- Joins a motor's magnet ring to the sun gear of a planetary reducer, and runs on one bearing. It turns at up to 3,300 rpm and passes 2.3 N m at peak.
- Datum: motor axis and the front face of the bearing's inner ring; forward is positive.
- Bearing: 12 mm bore, from -7 to 0. An encoder target with the same bore sits behind it, to -9.5.
- Magnet ring: 56.8 mm bore, 2.5 thick, from -8 to 10.9.
- Sun gear: a 7 mm hexagon reaching back to -7, with a collar that bears at 5.2.
- Fixed parts to clear by 0.4 mm: screw heads up to 3, between radius 11 and 15; a sleeve of 35 mm bore, ending at 6; motor coils up to 9, from radius 20 to 27; the reducer's 31 mm case, from 5.6, which widens at 12.
- Inside a closed drive.
- Quantity: 6,000 a year.

The reducer reaches into the motor, so the hub has to pass between them: a hat, with a stub shaft behind and a brim in front.

The space between the 31 mm case and the 35 mm sleeve is 2 mm on the radius. With 0.4 mm of air on each side, 1.2 mm is left for the hat's wall. A wall that thin, next to a bearing seat, calls for steel. 42CrMo4 is turned in two chuckings, then broached and blackened.

The floor is 1.7 mm thick and stays 0.5 mm off the screw heads. The brim is also 1.7 mm, and passes the coils by 0.9 mm. Its 56.76 mm rim centres the magnet ring, and a shoulder of 2 mm squares it for bonding.

The shaft is 12.01 mm at the bearing, for a tight fit, and slightly smaller behind it, so that bearing and target slide on easily. A 14.6 mm collar stops the inner ring. The hexagon is 7.1 mm, which leaves a film for adhesive round the sun.

The part in build123d (millimetres):

```python
"""Arm rotor hub. Z is the motor axis and points forward; the brief's datum, the front face of the bearing's inner ring, lies at z = -25.5."""

import math
from types import SimpleNamespace as Sizes
from build123d import *

X, Y, Z = Vector(1, 0, 0), Vector(0, 1, 0), Vector(0, 0, 1)


def sin(degrees):
    return math.sin(math.radians(degrees))


def cos(degrees):
    return math.cos(math.radians(degrees))


LEAD = 0.5
SLIP = 0.02
CUT = Mode.SUBTRACT


def polar(radius, angles):
    return [(radius * cos(a), radius * sin(a)) for a in angles]


def spaced(count, first=0.0):
    return [first + 360 * k / count for k in range(count)]


def joined(bends):
    """The face inside a chain of (arrive, middle, leave) points: arcs with straight lines between them."""
    edges = []
    for (a, m, b), (c, _, _) in zip(bends, bends[1:] + bends[:1]):
        edges += [Edge.make_three_point_arc(a, m, b)] if (a - b).length > 1e-6 else []
        edges += [Edge.make_line(b, c)] if (b - c).length > 1e-6 else []
    face = Face(Wire(edges))
    return face if face.normal_at().Z > 0 else -face


def outline(corners):
    """A polygon; a corner (u, v, r) is rounded."""
    points, bends = [Vector(*c[:2]) for c in corners], []
    for k, p in enumerate(points):
        a, b, r = (points[k - 1] - p).normalized(), (points[(k + 1) % len(points)] - p).normalized(), (*corners[k], 0)[2]
        half = a.get_angle(b) / 2
        bends.append((p + a * (r * cos(half) / sin(half)), p + (a + b).normalized() * (r / sin(half) - r), p + b * (r * cos(half) / sin(half))) if r else (p, p, p))
    return joined(bends)


def hexagon(across):
    return outline(polar(across / 2 / cos(30), spaced(6)))


def prism(face, axis, lo, hi):
    """A sketch drawn along an axis. Its coordinates: y, z along X; x, z along Y; x, y along Z; or those of a plane."""
    plane, along = (axis, axis.z_dir) if isinstance(axis, Plane) else (Plane.YZ if axis == X else Plane.XZ if axis == Y else Plane.XY, axis)
    return Solid.extrude(Pos(along * lo) * (plane * face), along * (hi - lo))


def pad(face, axis, lo, hi, mode=Mode.ADD):
    add(prism(face, axis, lo, hi), mode=mode)


def pocket(face, axis, lo, hi):
    pad(face, axis, lo, hi, CUT)


def turn(profile):
    """Revolves a profile of (radius, z) about Z; a third value is the corner's chamfer."""
    points, corners = [Vector(*c[:2]) for c in profile], []
    for k, p in enumerate(points):
        c = (*profile[k], 0)[2]
        corners += [p + (q - p).normalized() * c for q in (points[k - 1], points[(k + 1) % len(points)])] if c else [p]
    revolve(Plane.XZ * outline([(p.X, p.Y) for p in corners]), Axis.Z)


ARM_SOCKET = Sizes(name="Arm", length=9, width=10, height=5, pins=[(-3, 2.3), (-3, -2.3)], hole=1.9, plug=8, grams=1, amps="15 A, 30 peak")
ARM_DRIVE = Sizes(name="Arm", reducer="Arm", flange=40, bolt_circle=36.5, bolts=6, m=3, bolt_length=16, layers=(5.5, 1.5, 2.5), case_angles=spaced(3), case_length=8, clock=(3, 14), nose=30.5, seat=8, face=11,
                  bore=15, race=27.5, width=10, shoulder=6.5, seal=(17.5, 22.5), hub=3.5, pilot=5, out_m=4, out_spots=polar(11, (0, 45, 135, 180, 225, 315)), dowel=(5, 20, 6.5), dowel_spots=polar(11, (90, 270)),
                  gear=-13.5, stage=15.5, web=1.7, hat=1.2, stator=(19, 28, -36.5, -16.5), phase=(21.2, 1.4), wall=2.5, cup=(32, 33.5), grooves=0, back=-47, board=23.5, board_circle=21, small_m=2, rim=1.5, rim_length=6,
                  socket=ARM_SOCKET, sockets=[(21, 5.3), (21, -5.3)], shims=dict(outer=(22.5, 27.5), inner=(15, 19)), ratio=36, efficiency=0.9, rated=0.8, peak=2.3, rpm=3300, crossed="CRBH 3010 UU, 30 x 55 x 10",
                  motor="frameless motor 63 x 20, stack 14, with thermistor, 48 V, 0.8 N m, 2.3 peak at 18 A", gears="30 N m, 80 peak", grams=dict(outer=70, inner=50, case=200, carrier=40, sun=12, stator=158, rotor=60))
INLINE = Sizes(name="Inline", radius=30, room=24, bolt_circle=27, m=3, board_face=8.5, web=(15.5, 23.5), stator=(15, 24, 24, 44), end=44.5, spigot=2.5, flange=50.5, face=64.5, pilot=6.5, tube=(3, 4.5), tube_end=4,
               case_angles=spaced(8, 22.5), foot=Sizes(dowel=(3, 10, 5), dowel_spots=polar(27, (90, 270))),
               out_m=4, out_spots=polar(10, spaced(4, 45)), dowel=(4, 12, 6), dowel_spots=polar(11, (90, 270)), mount=(60, 120, 240, 300), side_screw=19.5, ratio=100, efficiency=0.7, rated=0.19, peak=0.51, rpm=8500)
ROTOR_BEARING = Sizes(bore=6, race=10.5, width=7, shaft=6.005, seat=10.49, collar=7.3)  # 3801-2RS, double row; k5 and N7
RETAINER = Sizes(inner=9, outer=15.5, thick=1, proud=0.2, m=2, spots=polar(13, spaced(3)), thread=5, room=3.5)
SUN_FLATS = 7
HUB_FLATS = 7.1
ROTOR_LEDGE = 0.7
AIR = 0.4
PAD = 1
ENCODER = Sizes(head=16, thick=3, gap=0.5, disc=9.5, boss=2.75, ring=(10.5, 15.5), target=1.5, hub=4.5, pins=polar(6.8, range(-39, 40, 13)), pin=0.4)


def wall_levels(d):
    """Back and front of the stator carrier's wall."""
    return d.stator[2] - 0.5 - d.wall, d.stator[2] - 0.5


def board_face(d):
    return d.board_face if d is INLINE else wall_levels(d)[0] - PAD


def target_level(d):
    return board_face(d) + ENCODER.thick + ENCODER.gap


def bearing_levels(d):
    back = target_level(d) + ENCODER.hub
    return back, back + ROTOR_BEARING.width


def hub_floor(d):
    """The level at which the sun sits in the rotor hub."""
    return bearing_levels(d)[1] + RETAINER.room + d.web


def hub_blank(d):
    """A rotor hub before it is broached: a hat, whose brim carries the magnets."""
    (low, high), b, floor = bearing_levels(d), ROTOR_BEARING, hub_floor(d)
    rim, inner, brim, end = d.stator[1] + AIR - SLIP, d.stage + AIR, d.gear - AIR, target_level(d) + ENCODER.target + 0.5
    with BuildPart() as hub:
        turn([(SUN_FLATS / 2, end), (b.bore - SLIP, end, 0.3), (b.bore - SLIP, low - 0.5), (b.shaft, low + 0.5), (b.shaft, high), (b.collar, high), (b.collar, floor - d.web), (inner + d.hat, floor - d.web, LEAD),
              (inner + d.hat, brim - d.web), (rim, brim - d.web, 0.3), (rim, brim - ROTOR_LEDGE), (rim + 2, brim - ROTOR_LEDGE), (rim + 2, brim), (inner, brim), (inner, floor), (SUN_FLATS / 2, floor)])
    return hub.part


d = ARM_DRIVE

with BuildPart() as hub:
    add(hub_blank(d))
    pocket(hexagon(HUB_FLATS), Z, d.back, 0)

result = hub.part
```
